The back of a mains-powered spectrophotometer holds its connections, 12 V supply and fan. In mm: x from the middle, y from the front, z from the bench.
- Chassis: top at z 37, M3 threads at y 487, x -140, 0 and 165; side flanges at x ±178.5. The panel's inner face is at y 496.
- Hood, inside: half-width 222 at z 42 and 220 at z 195, arching to z 234.

At (x, z):
- Mains inlet: body 27 x 30.8 at (120, 62), M3 screws 20 to each side, flange 48 wide. Plugs enter 5 above its middle, at z 67, and push with up to 50 N.
- USB-B: opening 14 x 13 at (-77, 51.6).
- Supply: 129 x 97, 0.36 kg, at (-100, 150), M3 threads 39 to each side; it needs air on its left.
- Fan: 60 square, at (125, 135), holes 50 apart, blowing out.
- Earth stud: M4 at (60, 66).

No finger may reach inside. 3,000 a year.

A sheet with many openings and one bend is quick to cut by laser and needs no tool of its own. I use 1.5 mm galvanised steel. Metal beside a mains inlet must be earthed, so the panel has a hole for its own stud.

The lower edge turns forward into a foot, 350 mm wide, which is screwed to the chassis. It fits between the side flanges with 3.5 mm to spare at each end.

The hardest push is a mains plug: 50 N, 30 mm above the chassis, gives 1,500 N mm. If only the 48 mm below the inlet's flange resisted, the section modulus would be 48 x 1.5² / 6 = 18 mm³ and the stress 83 MPa, low for steel.

Nine slots within a 60 mm circle form the fan's grille, so no separate guard is needed. Six slots of 30 x 4 mm beside the supply open about 700 mm² for its air. All are 4 mm wide, too narrow for a finger.

The part in build123d (millimetres):

```python
"""Rear panel. The whole back"""

import math
from build123d import *

SHEET = 1.5
PCB = 1.6
DECK = 37
CHASSIS_X = (-180, 180)
REAR_Y, REAR_SCREWS = 496, [(-140, 487), (0, 487), (165, 487)]
SUPPLY_AT = (-100, 150)
SUPPLY_HOLES = [(-39, 0), (39, 0)]
VENT_AT, VENT, VENTS = (-192, 150), (30, 4), 6
MAIN_AT = (-95, 438, DECK + 8 - SHEET)
MAIN_USB_X = 18
INLET_AT, INLET_CUT, INLET_SCREWS = (120, 62), (27.4, 31.2), 20
FAN_AT = (125, 135)
FAN_HOLES = 50
REAR_STUD = (60, 66)
CLINCH = {3: (4.2, 6.3, 1.5), 4: (5.4, 7.9, 2)}  # hole, body and height of the self-clinching nuts


def polar(at, r, angle):
    return at[0] + r * math.cos(math.radians(angle)), at[1] + r * math.sin(math.radians(angle))


def pair(at, reach, angle):
    return [polar(at, reach, angle), polar(at, -reach, angle)]


def tan(angle):
    return math.tan(math.radians(angle))


Z = Vector(0, 0, 1)


def peg(at, way, d, length, draft=0):
    """A round boss or hole that narrows along its way by the draft."""
    plane = Plane(at, z_dir=way)
    return Solid.make_cone(d / 2, d / 2 - length * tan(draft), length, plane) if draft else Solid.make_cylinder(d / 2, length, plane)


def outline(corners, plane=Plane.XY, inset=0):
    """A face through corners (u, v, radius) that run counter-clockwise."""
    points, runs = [Vector(*c[:2]) for c in corners], []
    for k, p in enumerate(points):
        a, b = (points[k - 1] - p).normalized(), (points[(k + 1) % len(points)] - p).normalized()
        half, middle, convex = math.radians(a.get_angle(b)) / 2, (a + b).normalized(), math.copysign(1, b.cross(a).Z)
        p, r = p + middle * (convex * inset / math.sin(half)), corners[k][2] - convex * inset if len(corners[k]) > 2 else 0
        runs.append([p + a * (r / math.tan(half)), p + middle * (r / math.sin(half) - r), p + b * (r / math.tan(half))] if r > 0 else [p])
    edges = []
    for k, run in enumerate(runs):
        edges += [Edge.make_line(runs[k - 1][-1], run[0])] + ([Edge.make_three_point_arc(*run)] if run[1:] else [])
    return Face(Wire(edges)).moved(plane.location)


def oblong(w, h, r=0):
    return [(u * w / 2, v * h / 2, *([r] if r else [])) for u, v in ((-1, -1), (1, -1), (1, 1), (-1, 1))]


def blend(*faces):
    return Solid.make_loft([f.outer_wire() for f in faces], ruled=True)


def prism(corners, plane, length, draft=0, inset=0):
    """An extrusion from the plane that narrows by the draft."""
    face = outline(corners, plane, inset)
    return blend(face, outline(corners, plane.offset(length), inset + abs(length) * tan(draft))) if draft else Solid.extrude(face, plane.z_dir * length)


def cut(*tools):
    add(list(tools), mode=Mode.SUBTRACT)


def strip(path, t, r, plane, width):
    """Sheet of thickness t bent along a middle line, with inner radius r."""
    points, sides = [Vector(*p) for p in path], {-1: [], 1: []}
    ways = [(b - a).normalized() for a, b in zip(points, points[1:])]
    for p, a, b in zip(points, ways[:1] + ways, ways + ways[-1:]):
        for s, side in sides.items():
            corner, turn = p + Z.cross(a + b) * (s * t / 2 / (1 + a.dot(b))), round(a.cross(b).Z, 6)
            side.append((corner.X, corner.Y, r + t * (turn * s < 0) if turn else 0))
    return prism(sides[-1] + sides[1][::-1], plane.offset(-width / 2), width)


FAN_SCREWS = [(FAN_AT[0] + u, FAN_AT[1] + v) for u, v in oblong(FAN_HOLES, FAN_HOLES)]

foot, low = CHASSIS_X[1] - 5, DECK + 2 * SHEET + 2
with BuildPart() as p:
    with BuildSketch(Plane.XZ.offset(-REAR_Y)):
        Polygon((-221, low), (221, low), (219, 195), (180, 210.5), (156, 224.5), (60, 231.5), (-35, 233), (-166, 232), (-166, 220), (-186, 210.5), (-219, 197), align=None)
        with Locations(INLET_AT):
            Rectangle(*INLET_CUT, mode=Mode.SUBTRACT)  # fused IEC C14 inlet
        with Locations((MAIN_AT[0] + MAIN_USB_X, MAIN_AT[2] + PCB + 6.5)):
            Rectangle(14, 13, mode=Mode.SUBTRACT)  # USB-B socket
        with Locations(*pair(INLET_AT, INLET_SCREWS, 0)):
            Circle(CLINCH[3][0] / 2, mode=Mode.SUBTRACT)
        with Locations(REAR_STUD):
            Circle(2, mode=Mode.SUBTRACT)
        with Locations(SUPPLY_AT), Locations(*SUPPLY_HOLES):
            Circle(1.7, mode=Mode.SUBTRACT)
        with Locations(VENT_AT), GridLocations(0, 2 * VENT[1], 1, VENTS):
            SlotOverall(*VENT, mode=Mode.SUBTRACT)  # air for the power supply
        with Locations(*FAN_SCREWS):
            Circle(2.3, mode=Mode.SUBTRACT)
        for v in range(-24, 25, 6):
            with Locations((FAN_AT[0], FAN_AT[1] + v)):
                SlotOverall(round(2 * math.sqrt(28.5**2 - v**2)), 4, mode=Mode.SUBTRACT)
    extrude(amount=-SHEET)
    add(strip([(REAR_Y - 15, DECK + SHEET / 2), (REAR_Y + SHEET / 2, DECK + SHEET / 2), (REAR_Y + SHEET / 2, low)], SHEET, SHEET, Plane.YZ, 2 * foot))
    cut(*[peg((*at, DECK), Z, 3.8, SHEET) for at in REAR_SCREWS])

result = p.part
```
